Inside each side box of an air shower, a horizontal partition divides the suction room, where the blower stands, from the pressure room above it, with up to 730 Pa between them. Distances run from the inner face of the outer skin and from mid-length: the stainless shell is 998 mm long inside, the chamber wall's back is at 242.9 mm between bends that leave 812.6 mm flat, and the filter's seat plate stands on the partition at 134 mm. From below, a flexible blower connector with a 74 x 96 mm passage meets it at 79.9 mm, 110 mm off the middle, with M4 screws on 92 x 114 mm, and a stay for the blower's top hangs at 17 to 37 mm; two 25.4 mm cable tubes pass through at 34.1 mm, ±450 mm along, and 800 partitions are needed a year.

Air that leaks down through this partition only goes round the blower again, so tight edges matter more than strength. The pressure is slight: 730 Pa on the 0.134 x 0.998 m behind the seat plate is 98 N.

I use 1.21 mm stainless steel, laser-cut and folded into a tray. Its 20 mm flanges lie against the shell, where they are spot-welded, and against the chamber wall, where they are bedded in sealant. With 0.45 mm of play at each end the tray can be slid into the shell. Toward the chamber it narrows to a tongue of 812.6 mm, which ends where the wall's bends begin. Air passes between spot welds, so a bead of sealant also closes the seams along the shell, the notched corners and the raw edges beside the tongue.

The opening is 74 x 96 mm, the same as the connector's passage, so the air meets no step. Four M4 self-clinching nuts in 5.4 mm holes take the connector's screws from below; nobody can hold a loose nut in the closed pressure room.

The holes for the cable tubes are 25.6 mm, a gap of 0.1 mm all round, small enough to weld shut.

The model, in OpenSCAD:

```openscad
// Deck.

$fn = 96;
eps = 0.1;

SKIN = 0.91;
SHEET = 1.21;
LONG_R = 2.5;  // inner radius of the pieces that are folded on the long brake
TRAY_PLAY = 0.45;
POST_H = 5;
PANEL_GAP = POST_H - SHEET;
CLINCH_4 = 5.4;  // hole for an M4 self-clinching nut
WIDTH = 1290;
DEPTH = 1000;
COLUMN_W = 218;
FRAME_FACE = 32;
FRAME_D = 90;
X_OUT = WIDTH / 2;
Y_END = DEPTH / 2;
X_BOX = X_OUT - COLUMN_W;
X_JAMB = X_BOX - FRAME_FACE;
Y_WALL = Y_END - FRAME_D;
X_WALL = X_JAMB + SHEET + PANEL_GAP;
X_SKIN = X_OUT - SKIN;
Y_SKIN = Y_END - SKIN;
X_LIP = X_BOX + SKIN;
Y_TRAY = Y_SKIN - TRAY_PLAY;
FLANGE = 20;
CONDUIT_D = 25.4;
CONDUIT_X = 610;
CONDUIT_Y = 450;
X_FAN = 524;
CUP_T = 2;
SCROLL_W = 74;
SCROLL_TOP = 104;
SCROLL_GROWTH = 18;
TONGUE_AT = 62;
SCROLL_SIDE = SCROLL_TOP + 3 * SCROLL_GROWTH;
SCROLL_FROM = CUP_T + SHEET;
OUTLET_L = SCROLL_SIDE - TONGUE_AT;
OUTLET_RIM = 18;

// Places on the deck, whose origin is on the outer skin
CONDUITS = [for (y = [-CONDUIT_Y, CONDUIT_Y]) [CONDUIT_X - X_SKIN, y]];
OUTLET = [X_FAN + SCROLL_FROM + SCROLL_W / 2 - X_SKIN, TONGUE_AT + OUTLET_L / 2];

module corners(length, width) {
    for (x = [-1, 1], y = [-1, 1])
        translate([x * length / 2, y * width / 2]) children();
}

// A rectangle from the origin with its corner there rounded.
module rounded_corner(length, height, r) {
    hull() {
        translate([r, r]) circle(r);
        translate([r, 0]) square([length - r, height]);
        translate([0, r]) square([length, height - r]);
    }
}

// The section of a sheet with one bend, its outer corner at the origin.
module folded(length, height) {
    difference() {
        rounded_corner(length, height, 2 * SHEET);
        translate([SHEET, SHEET]) rounded_corner(length, height, SHEET);
    }
}

module channel(width, height) {
    for (side = [0, 1])
        mirror([side, 0])
            translate([-width / 2, 0]) folded(width / 2 + 1, height);
}

// A tray that fills the shell, with a tongue that reaches the inner wall; the origin is on the outer skin.
module fold_bulkhead() {
    wall = X_WALL + SHEET - X_SKIN;
    lip = X_LIP + 1 - X_SKIN;
    bend = 2 * SHEET;
    side_from = X_LIP + LONG_R - X_SKIN;

    // tongue, run into the floor of the tray
    rotate([90, 0, 0])
        linear_extrude(2 * (Y_WALL - SHEET - LONG_R), center = true)
            translate([wall, 0]) folded(lip - wall + 1, FLANGE);

    // floor and outer flange
    rotate([90, 0, 0])
        linear_extrude(2 * (Y_TRAY - bend), center = true)
            mirror([1, 0]) folded(-lip, FLANGE);

    // end flanges
    translate([side_from, 0, 0])
        rotate([90, 0, 90])
            linear_extrude(-bend - side_from)
                channel(2 * Y_TRAY, FLANGE);
}

// A window with round corners.
module cut_out(width, height, radius) {
    offset(r = radius)
        square([width - 2 * radius, height - 2 * radius], center = true);
}

difference() {
    fold_bulkhead();
    translate([0, 0, -eps])
        linear_extrude(SHEET + 2 * eps) {
            translate(OUTLET) {
                cut_out(SCROLL_W, OUTLET_L, 3);
                corners(SCROLL_W + OUTLET_RIM, OUTLET_L + OUTLET_RIM)
                    circle(d = CLINCH_4);
            }
            for (place = CONDUITS)
                translate(place) circle(d = CONDUIT_D + 0.2);
        }
}
```
